Design the slider that spreads and closes a toy robot's legs. It must stand the toy up from the splits, at about 5 N on each leg pin, 13 times a minute.

Datum: the crank axis, x = z = 0; y = 0 at the body's seam, front toward −y. The crank pin is acetal, 4 mm across, and turns on a 6 mm radius. Two posts, 4.4 mm across, stand at x = 0, z = −18.5 and +21; washers on their ends close the space at y = −13.3. Another slider and the crank's face lie behind, up to y = −11.

The leg pins are acetal, 3.45 mm across, on 11 mm levers that point inward from hip axes at x = ±25.5, z = −20. They must travel from 7.5 mm above the hip axes to 4.5 mm below. A leg held by a child clicks free at 170 mN·m. Greased, 200,000 a year.

Everything this slider touches lies in one plane, so it can be a flat plate: 2 mm of PA6, with 0.1 mm free behind and 0.2 mm in front. PA6 slides well on the acetal pins, and a flat part with through slots needs only a simple two-part mould.

A cross slot 4.2 mm wide takes the crank pin and turns its circle into a 12 mm stroke. The stem above and below, 10.8 mm wide, has two 4.6 mm slots that run on the posts. Low down, a crossbar carries a short slot at each end. The leg pins move only from x = 14.5 to 17.5 as their levers swing, so the slots stay short and the bar stiff.

The worst load is a held leg. With the lever 43° up, each pin pushes with 170/(11 cos 43°) = 21 N. That bends the bar, 7.4 mm deep, where it leaves the 20 mm wide middle: 158 N·mm on 18 mm³, about 9 MPa. The 1.9 mm rails beside the slots see about 20 MPa.

The part in build123d (millimetres):

```python
"""Hip slider, drawn with the leg levers 36 degrees up. Here z = 0 lies 77 mm below the crank axis."""

import math
from build123d import *

PIN_D = 3.4
HIP_X = 25.5
HIP_Z = 57
LEG_LEVER = 11
LEG_LEVER_ANGLE = 36
CRANK_Z = 77
THROW, CRANK_PIN_D, HIP_BIAS = 6, 4, 1.5  # for the legs
SLIDER_T = 2
HIP_SLIDER_Y = -11.1
GUIDE_Z = (58.5, 98)
GUIDE_D = 4.4
STEM_W = 10.8
BAR_H = 7.6


def polar(radius, angle):
    return radius * math.cos(math.radians(angle)), radius * math.sin(math.radians(angle))


LEG_PIN = polar(LEG_LEVER, 180 - LEG_LEVER_ANGLE)
CRANK_LEAD = math.degrees(math.acos((LEG_PIN[1] - HIP_BIAS) / THROW))  # degrees between the crank pin's top position and where it is drawn
CRANK_PIN = polar(THROW, 90 - CRANK_LEAD)
LEG_SWING = [LEG_LEVER_ANGLE - math.degrees(math.asin((HIP_BIAS + way * THROW) / LEG_LEVER)) for way in (1, -1)]
CUT = Mode.SUBTRACT


def oblong(x0, x1, z0, z1, r=0):
    (x0, x1), (z0, z1) = sorted((x0, x1)), sorted((z0, z1))
    return [(x0, z0, r), (x1, z0, r), (x1, z1, r), (x0, z1, r)]


def outline(corners, inset=0):
    """Lines and arcs round anticlockwise corners (x, y, radius), drawn inset further in."""
    points, bends = [Vector(x, y) for x, y, _ in corners], []
    for k, (p, (_, _, r)) in enumerate(zip(points, corners)):
        a, b = (p - points[k - 1]).normalized(), (points[(k + 1) % len(points)] - p).normalized()
        turn = math.atan2(a.cross(b).Z, a.dot(b))
        inward = Vector(-a.Y - b.Y, a.X + b.X).normalized()
        r = r and max(r - math.copysign(1, turn) * inset, 0.4 * r)
        p = p + inward * (inset / math.cos(turn / 2))
        leg = r * abs(math.tan(turn / 2))
        bends.append((p - a * leg, p + inward * math.copysign(r / math.cos(turn / 2) - r, turn), p + b * leg))
    edges = []
    for bend, after in zip(bends, bends[1:] + bends[:1]):
        if (bend[2] - bend[0]).length > 1e-6:
            edges.append(Edge.make_three_point_arc(*bend))
        edges.append(Edge.make_line(bend[2], after[0]))
    return Wire(edges)


def slab(corners, y0, y1, draft=0, inset=0):
    """An outline in x and z, extruded from y0 to y1; it narrows by draft."""
    face = Plane.XZ.offset(-y0) * Face(outline(corners, inset))
    way = Vector(0, y1 - y0, 0)
    face = face if face.normal_at().dot(way) > 0 else -face
    return Solid.extrude_taper(face, way, draft) if draft else Solid.extrude(face, way)


def block(x0, x1, y0, y1, z0, z1, draft=0):
    return slab(oblong(x0, x1, z0, z1), y0, y1, draft)


def slot(a, b, width):
    """Corners of a round-ended bar from a to b."""
    a, b = Vector(*a), Vector(*b)
    along = (b - a).normalized() * (width / 2)
    across = Vector(-along.Y, along.X)
    return [(p.X, p.Y, width / 2 - 0.05) for p in (a - along - across, b + along - across, b + along + across, a - along + across)]


def pin_slot(x, z, lever, angles):
    """The travel of a lever's pin along its slider."""
    reach = [x - lever * math.cos(math.radians(a)) for a in (0, max(map(abs, angles)))]
    return [(way * reach[0], z, way * reach[1]) for way in (1, -1)]


back, front, yoke, bar = HIP_SLIDER_Y, HIP_SLIDER_Y - SLIDER_T, CRANK_Z + CRANK_PIN[1], HIP_Z + LEG_PIN[1]
up, down = THROW - CRANK_PIN[1] + 0.2, THROW + CRANK_PIN[1] + 0.2
eyes = pin_slot(HIP_X, bar, LEG_LEVER, (LEG_LEVER_ANGLE - LEG_SWING[0],))
with BuildPart() as slider:
    add(slab(oblong(-STEM_W / 2, STEM_W / 2, GUIDE_Z[0] - up - 0.6, GUIDE_Z[1] + down + 4.6, 1.5), back, front))
    add([slab(slot((-THROW, yoke), (THROW, yoke), CRANK_PIN_D + 6.4), back, front),
         slab(slot((-eyes[0][2], bar), (eyes[0][2], bar), BAR_H - 0.2), back, front)])
    add(block(-10, 10, back, front, bar, yoke))
    add(slab(slot((-THROW - 0.3, yoke), (THROW + 0.3, yoke), CRANK_PIN_D + 0.2), 0, -15), mode=CUT)
    add([slab(slot((0, z - up - reach), (0, z + down), GUIDE_D + 0.2), 0, -15) for z, reach in zip(GUIDE_Z, (5, 0))], mode=CUT)
    add([slab(slot((near - math.copysign(0.2, near), bar), (far + math.copysign(0.2, far), bar), PIN_D + 0.2), 0, -15)
         for near, _, far in eyes], mode=CUT)

result = slider.part
```
